This is the still part of a bottle cap: a separate ring turns round it and presses it down, while hoses stay connected. Heights count from the glass lip.

- The neck's bore is 67 mm. A 2 mm flat rubber seal, 76 mm across, lies on the lip and wants 10 to 25% squeeze.
- The ring is tightened with 3 N m. It bears downwards at 5 mm height, outside a 64.8 mm hole. Parts up to 76 mm pass its thread.
- Three fittings with M12 × 1.5 shanks, 14 mm long, stand on a 20 mm radius at -60°, 60° and 180°. Each seals on a 12 × 1.5 mm O-ring.
- A 10 mm tube with a 1 mm wall hangs below the liquid port at -60° and must not drop out.
- Inside is up to 0.85 bar of vacuum, with infectious liquid.
- Cleaning is by water, ethanol, bleach and steam at 121 °C.
- Yearly need: 2,000.

Polypropylene bears the cleaning liquids and the steam, and injection moulding forms the ports, their threads and the flange in one piece.

The ring presses on a plain flange, 76 mm across and 2.8 mm thick, so the insert can stand still while the ring turns. A narrow bead under the flange, at 35.6 mm radius, sinks 0.25 mm into the 2 mm seal, a squeeze of 12.5%. Vacuum adds 0.085 × π × 35.6² = 338 N to the ring's force. A tapered spigot, 65.6 mm across at the lip, centres the insert in the neck with about 0.7 mm all round.

Each port has a recess 1.15 mm deep, which squeezes the 1.5 mm O-ring by 0.35 mm. The thread ends 15.5 mm below the top, so a 14 mm shank never bottoms before its flange seats.

Below the thread is a 10 mm deep socket, slightly under the tube's 10 mm, with six ribs that bite into the tube. The roof is 3.5 mm thick and hollow underneath, which keeps the walls similar.

The model, in FreeCAD:

```python
"""Cap insert."""

import FreeCAD as App
import Part
from FreeCAD import Vector
from math import cos, radians, sin

NECK_BORE = 67
SEAL_D = 76
BEAD_R, SEAL_FITTED = 35.6, 1.75  # at 3 N m on the ring
FLANGE_Z, FLANGE_TOP, INSERT_TOP, INSERT_R = 2.2, 5, 8.5, 32
PORT_D = 12
PORT_L = 14
PORT_CIRCLE = 20
PORTS = [Vector(PORT_CIRCLE * cos(radians(a)), PORT_CIRCLE * sin(radians(a)), 0) for a in (-60, 60, 180)]
GLAND_D, GLAND_H = 15.8, 1.15  # for O-ring 12x1.5
DIP_D = 10
DIP_SEAT = 9.85
DIP_GRIP = 10
DIP_TOP = -9


def turned(*profile):
    """A solid of revolution through corners (r, z)."""
    points = [Vector(r, 0, z) for r, z in profile]
    face = Part.Face(Part.makePolygon(points + points[:1]))
    solid = face.revolve(Vector(0, 0, 0), Vector(0, 0, 1), 360)
    if solid.Volume < 0:
        solid.reverse()
    return solid


def cone(r0, z0, r1, z1):
    return Part.makeCone(r0, r1, z1 - z0, Vector(0, 0, z0))


def bead(r, foot, tip):
    """Profile of a sealing bead, from inside outward."""
    return [(r - 0.6, foot), (r - 0.25, tip), (r + 0.25, tip), (r + 0.6, foot)]


def port_bore(top):
    """Profile of a threaded port with its O-ring seat, from the mouth down."""
    return [(GLAND_D / 2, top), (GLAND_D / 2, top - GLAND_H), (PORT_D / 2, top - GLAND_H), (PORT_D / 2, top - PORT_L - 1.5)]


floor, mouth = INSERT_TOP - PORT_L - 1.5, DIP_TOP - DIP_GRIP - 2

cap_insert = turned((0, INSERT_TOP), (INSERT_R - 0.1, INSERT_TOP), (INSERT_R, FLANGE_TOP), (SEAL_D / 2 - 0.035, FLANGE_TOP), (SEAL_D / 2, FLANGE_Z),
                    *bead(BEAD_R, FLANGE_Z, SEAL_FITTED)[::-1], (NECK_BORE / 2 - 0.5, FLANGE_Z), (NECK_BORE / 2 - 1, -4), (30.5, -4), (30, FLANGE_TOP), (0, FLANGE_TOP))
top_rim = [e for e in cap_insert.Edges if isinstance(e.Curve, Part.Circle) and abs(e.Curve.Center.z - INSERT_TOP) < 0.01]
cap_insert = cap_insert.makeFillet(0.8, top_rim)

boss = cone(7.2, mouth, 8.6, INSERT_TOP - 1)
bore = turned((0, INSERT_TOP), *port_bore(INSERT_TOP), (4, floor), (4, DIP_TOP), (DIP_SEAT / 2 - 0.05, DIP_TOP), (DIP_SEAT / 2 + 0.05, DIP_TOP - DIP_GRIP), (DIP_D / 2 + 0.3, mouth), (0, mouth))
# ribs that bite into the dip tube
rib = cone(0.5, DIP_TOP - DIP_GRIP + 1, 0.56, DIP_TOP + 0.5).translated(Vector(DIP_D / 2 + 0.4, 0, 0))
ribs = [rib.rotated(Vector(0, 0, 0), Vector(0, 0, 1), a) for a in range(0, 360, 60)]

cap_insert = cap_insert.multiFuse([boss.translated(p) for p in PORTS]).removeSplitter()
cap_insert = cap_insert.cut([bore.translated(p) for p in PORTS])
cap_insert = cap_insert.multiFuse([r.translated(p) for p in PORTS for r in ribs]).removeSplitter()

result = cap_insert
Part.show(result)
```
